This part leads air from a window robot's vacuum chamber into the eye of its fan. Sizes are in mm about the fan's axis, with z as height above the glass. Below lies the chamber's plate, top face z 32, 2 thick, with a hole of 30.3; four 2.6 screws pass through it at (±24, ±31). A foam ring, 34 inside, 48 outside and 2 thick, seals against the plate and wants about 30% of squeeze. Above stands the fan housing, held by the same screws: rim at z 35, 66.4 inside, 70 outside. It must be centred. The impeller turns at 24,000 rpm. Its eye is a tube, 31.3 inside, whose lower end is at z 35.6; outside radius 17 the rotor stays above z 37. Inside the eye, from radius 11 outward, the blades reach down to z 37.6. Inlet and outlet differ by 2,600 Pa, and little air may leak back. Damp air. 60,000 a year.

Leakage back into the eye and a true position of the housing decide the shape. A plate 1.6 mm thick lies from z 33.4 to 35. Four feet under it stand on the chamber's plate and fix the foam's gap at 1.4 mm, which is 30% of squeeze however tight the screws are.

A 30 mm collar below enters the chamber's hole. Another above rises to z 36.8, which is 1.2 mm inside the impeller's eye with about 0.65 mm of radial gap, and 0.8 mm below the blades. This labyrinth slows the leak without touching the rotor. The bore through both collars is 27.2 mm at its mouth.

A low ring, 66.1 mm across and 1.2 mm high, centres the housing with 0.15 mm to spare all round. The part carries little load and stays cool, so ABS will do. All of it draws along the axis, with the bore on the core, so the mould needs no slides.

The part in OpenSCAD (millimetres):

```openscad
// Fan base. The inlet; its collar runs inside the impeller's eye as a labyrinth.

$fn = 180;

DRAFT = 1.0;
CLEAR_D = 2.9;
PLATE = 2.0;
CHASSIS_Z = 30.0;
CHASSIS_TOP = CHASSIS_Z + PLATE;
FAN_SCREWS = [for (sx = [1, -1], sy = [1, -1]) [sx * 24.0, sy * 31.0]];
FAN_BASE_Z = 33.4;
FAN_FLOOR = 35.0;
FAN_WALL = 1.8;
FAN_R = 35.0;
INLET_R = [13.6, 15.0];
EYE_Z = 35.6;
eps = 0.01;

// A boss or hole of diameter d at z0 that narrows toward z1, with a root of eps behind z0.
module cone(d, z0, z1, draft = DRAFT) {
    root = z0 - sign(z1 - z0) * eps;
    tip = d / 2 - abs(z1 - z0) * tan(draft);
    rotate_extrude()
        polygon([[0, root], [d / 2, root], [d / 2, z0], [tip, z1], [0, z1]]);
}

module at_screws() {
    for (p = FAN_SCREWS)
        translate(p) children();
}

module fan_flange() {
    circle(FAN_R);
    for (p = FAN_SCREWS)
        hull() {
            translate(0.8 * p) circle(d = 6.6);
            translate(p) circle(d = 6.6);
        }
}

// centres the housing
module housing_rim() {
    r = FAN_R - FAN_WALL - 0.15;
    rotate_extrude()
        polygon([
            [r, FAN_FLOOR - eps],
            [r, FAN_FLOOR],
            [r - 0.2, FAN_FLOOR + 1.2],
            [r - 1.2, FAN_FLOOR + 1.2],
            [r - 1.3, FAN_FLOOR],
            [r - 1.3, FAN_FLOOR - eps]
        ]);
}

difference() {
    union() {
        translate([0, 0, FAN_BASE_Z])
            linear_extrude(FAN_FLOOR - FAN_BASE_Z) fan_flange();
        at_screws() cone(6.0, FAN_BASE_Z, CHASSIS_TOP);
        cone(2 * INLET_R[1], FAN_BASE_Z, CHASSIS_Z);
        cone(2 * INLET_R[1], FAN_FLOOR, EYE_Z + 1.2);
        housing_rim();
    }
    cone(2 * INLET_R[0], CHASSIS_Z, FAN_FLOOR + 3);
    at_screws() cone(CLEAR_D, CHASSIS_TOP, FAN_FLOOR + eps, 0);
}
```
